Needed 2,000 times a year, this plate closes the rear of a power module's body, 66.5 mm wide and 111 mm high, and carries its mains inlet. Seen from behind, from the left edge and mid-height: 2.9 mm body screws sit at 2.8 and 63.7 mm across, 52.7 mm up and down. The inlet's body, 31 mm wide and 26.6 mm high, is centred at 17.8 mm across and 13 mm up, with M3 screws 18 mm above and below its centre and a 33.2 mm wide flange outside. A connector shroud, 14.8 × 87.4 mm, is centred at 51.9 mm across at mid-height and is fixed to the circuit board. As the module slides in, the plate passes two card guides, 6 mm wide, that grip the board (faces at 55 and 56.6 mm) and reach in to 52.5 mm from the middle. The plate must be earthed through its screws.

All the openings lie in one plane, so this is a laser-cut plate of 1.9 mm 5052-H32, earthed through toothed washers under its screw heads.

The inlet's body comes within 2.3 mm of the left edge. A closed window would leave a sliver there, so I open it to the edge as a notch 34 mm deep and 28 mm high; the inlet's flange bridges it from screw to screw. The shroud gets a window of 15.8 × 88.6 mm. That is 0.5 to 0.6 mm clear all round, since the board positions the connector and the plate must not push it aside. Between notch and window a 10 mm web remains.

Two notches, 8 mm wide and 4 mm deep, let the plate pass the guides, with 1 mm to spare at their floors. They are centred on the board, at 55.8 mm across, which gives 1 mm on either side if the guides are centred on it too. The body screws have 0.25 mm of play in their holes, so at least 0.75 mm remains. With the notches only 0.9 mm further right, 0.1 mm would be left beside the guides, and the plate could sit 0.15 mm in their way and stop the module. Screw holes are 3.4 mm, and the corners have a 1.5 mm radius.

The model, in CadQuery:

```python
"""Rear plate."""

import cadquery as cq

WIDTH = 66.5
HEIGHT = 111
BOARD_Y, BOARD_T = 55, 1.6  # the circuit board, which the guides grip
PORT_IN = 2.8
PORT_Z = HEIGHT / 2 - PORT_IN
PORTS = [(y, z) for y in (PORT_IN, WIDTH - PORT_IN) for z in (-PORT_Z, PORT_Z)]
M3_CLEAR = 3.4
PLATE_T, PLATE_R = 1.9, 1.5
DIN_Y = 51.9
INLET_Y = 17.8
INLET_Z = 13
INLET_PITCH = 36
INLET_SCREWS = [(INLET_Y, INLET_Z + side * INLET_PITCH / 2) for side in (-1, 1)]
GUIDE_W, GUIDE_DEEP = 8, 4  # notches for the card guides
GUIDE_Y = BOARD_Y + BOARD_T / 2  # centred on the board
WINDOW_L, WINDOW_W, NOTCH_W, NOTCH_H = 88.6, 15.8, 34, 28

result = (
    cq.Workplane("XY")
    .box(WIDTH, HEIGHT, PLATE_T, centered=(False, True, False))
    .edges("|Z")
    .fillet(PLATE_R)
    .faces(">Z")
    .workplane(origin=(0, 0, 0))
    .pushPoints([(GUIDE_Y, -HEIGHT / 2), (GUIDE_Y, HEIGHT / 2)])
    .rect(GUIDE_W, 2 * GUIDE_DEEP)
    .cutThruAll()
    .pushPoints([(DIN_Y, 0)])
    .rect(WINDOW_W, WINDOW_L)
    .cutThruAll()
    .pushPoints([(0, INLET_Z)])
    .rect(2 * NOTCH_W, NOTCH_H)
    .cutThruAll()
    .pushPoints(PORTS + INLET_SCREWS)
    .hole(M3_CLEAR)
)
```
